A wire-and-sheet hanger carries baskets of slides into baths of stain, ethanol and xylene. Its tray hangs below a 3 mm round bar and a 5 mm round rod, parallel, with the rod's axis 5.5 mm above the bar's. Design the link at each end that joins tray, bar and rod. Measured down from the bar's axis, the tray's upright end flange reaches from 99 to 85 mm; it is 68 mm wide and square to the bar. Only 2.2 mm separates that flange from the bath's wall. A full hanger weighs 0.48 kg, shared by two links. We need 800 a year.

Room decides the thickness, not strength. A flat 0.91 mm strip of 304 stainless leaves 1.3 mm to the bath's wall. Beside the bar's hole it has 5.8 x 0.91 = 5.3 mm² for 2.4 N, under 1 MPa.

The foot is 28 mm wide and laps the tray's flange by 10 mm, enough for a weld that keeps the tray square. From there the strip narrows to 9 mm at the bar, so that less surface carries liquid from one bath to the next.

The bar passes through a 3.2 mm hole. The rod lies in a half-round seat in the top edge, so it can be laid in from above and welded after the bar is through. Laser cutting gives both seats in one setting, which keeps their 5.5 mm spacing true. Edges are tumbled because people handle the hanger.

CAD program (CadQuery, mm):

```python
"""Hanger strap."""

import cadquery as cq

LIGHT = 0.91
BAR_D = 3
ROD_D, ROD_UP = 5, 5.5  # bar and thicker rod wedge in the hook that lifts the hanger from bath to bath, so an unevenly filled one stays upright
CRADLE_DROP = 99

strap = (
    cq.Workplane("XZ")
    .polyline([
        (-14, 4 - CRADLE_DROP), (14, 4 - CRADLE_DROP), (14, 14 - CRADLE_DROP), (4.5, 0),
        (4.5, ROD_UP), (-4.5, ROD_UP), (-4.5, 0), (-14, 14 - CRADLE_DROP),
    ])
    .close()
    .extrude(LIGHT / 2, both=True)
)
bar = cq.Workplane("XZ").circle(BAR_D / 2 + 0.1).extrude(LIGHT, both=True)
rod = cq.Workplane("XZ").center(0, ROD_UP).circle(ROD_D / 2 + 0.05).extrude(LIGHT, both=True)

result = strap.cut(bar).cut(rod)
```
